Four Ø4 leads run down the middle of a robot's forearm, inside a hollow drive shaft that turns at about 3,000 rpm. They must never touch it. Design the sleeve between them.

Count backward from the recessed seat in the fork's rear, where the sleeve's hole begins:

- The fork has a Ø15 H7 hole in line with the shaft, right through a 6 mm wall. The leads run on into the hollow behind that wall. The sleeve turns with the fork, at 62 rpm at most.
- The shaft's bore is Ø18.
- At the shaft's rear end, 323 to 327 mm back, sits a small ball bearing with a Ø15 bore. It may steady the sleeve but must not be pushed endways.

The leads enter from behind the shaft. There is no load but their own weight and some shaking. It is dry inside. The forearm slides over the sleeve at assembly. 1,500 a year.

The sleeve has to fit between a bundle of leads and an Ø18 bore. Four Ø4 leads in a bundle need about 10 mm, so a tube of Ø16 with a 13 mm bore leaves them room. It also keeps 1 mm from the turning shaft all round.

Drawn 6061-T6 tube comes close to that form. I face it to 340 mm and turn a seat at each end.

The front seat is Ø15.04 over 6 mm and presses into the fork's hole, so the sleeve turns with the fork and needs no screw. The rear seat is Ø14.98, which slides in the bearing. Length errors and warmth then push nothing endways, and the bearing takes up the difference in speed.

The tube ends 7 mm behind the shaft, so the leads enter without meeting a turning edge. Small chamfers break its mouths.

CAD program (CadQuery, mm):

```python
"""J4 guard tube. Z runs forward along the shaft's axis; the fork's recessed seat lies at z = 444."""

import cadquery as cq

PRESS = 0.04
TUBE_MOUTH = 441
BEARING_6702 = (15, 21, 4)
SPINDLE_FRONT = TUBE_MOUTH + 3
J4_SHAFT_BACK = 117
J4_GUARD, J4_GUARD_BORE, J4_GUARD_SEAT, J4_GUARD_BACK = 16, 13, 15, 110

J4_GUARD_BEARING_END = J4_SHAFT_BACK + BEARING_6702[2]
J4_GUARD_END = SPINDLE_FRONT + 6

result = (
    cq.Workplane("XY", origin=(0, 0, J4_GUARD_BACK))
    .circle((BEARING_6702[0] - 0.02) / 2)
    .extrude(J4_GUARD_BEARING_END + 1 - J4_GUARD_BACK)
    .faces(">Z")
    .workplane()
    .circle(J4_GUARD / 2)
    .extrude(J4_GUARD_END - 6 - (J4_GUARD_BEARING_END + 1))
    .faces(">Z")
    .workplane()
    .circle((J4_GUARD_SEAT + PRESS) / 2)
    .extrude(6)
    .faces(">Z")
    .workplane()
    .hole(J4_GUARD_BORE)
    .faces("<Z or >Z")
    .edges()
    .chamfer(0.3)
)
```
